Between a robot joint's cast housing and its plastic cover runs a seam that must keep out dust and splashes to IP54, also after the cover has been off for service. The seam lies in a plane tilted 15° from square to the joint's axis; seen along that axis the housing's rim is a ring from 58.5 to 62 mm radius, the cover's face begins at about 59.5 mm, and the cover's outer lip has an inner radius of 62.7 mm. Metal posts hold the two faces 2 mm apart along the axis, which is 1.93 mm square to the seam, only three small screws pull the cover down, and 1,800 seals are needed a year.

Three small screws cannot squeeze solid rubber evenly round a 124 mm rim, so I choose closed-cell EPDM foam. A 3 mm sheet closed to 1.93 mm is squeezed by 36%, which takes up the unevenness of a moulded cover.

The ring is die cut flat. Because the seam is tilted, a round ring would not follow it: one axis has to grow by 1/cos 15° = 1.035. The outline is therefore an ellipse of 128.2 × 123.8 mm, with an opening of 121.5 × 117.4 mm.

Seen along the joint's axis it spans 58.7 to 61.9 mm radius. That keeps it on the rim, covers the whole inner edge of the cover's face and leaves 0.8 mm to the outer lip at the ring's foot. Its edges stand square to the tilted seam, so on the low side the top of the free ring leans out by 3 × sin 15° = 0.78 mm and all but touches the lip; the foam is soft enough to give way there. The plain strip needs no holes, since the screws stand inside it.

The model, in FreeCAD:

```python
"""Large gasket."""

import math

import FreeCAD as App
import Part
from FreeCAD import Vector

barrel = 62
RIM_SLOPE = 15
GASKET = 3


def tan(degrees):
    return math.tan(math.radians(degrees))


stretch = math.hypot(1, tan(RIM_SLOPE))


def elliptic_disc(r):
    ellipse = Part.Ellipse(Vector(0, 0, 0), r * stretch, r)
    return Part.Face(Part.Wire(ellipse.toShape())).extrude(Vector(0, 0, GASKET))


result = elliptic_disc(barrel - 0.1).cut(elliptic_disc(barrel - 3.3))
Part.show(result)
```
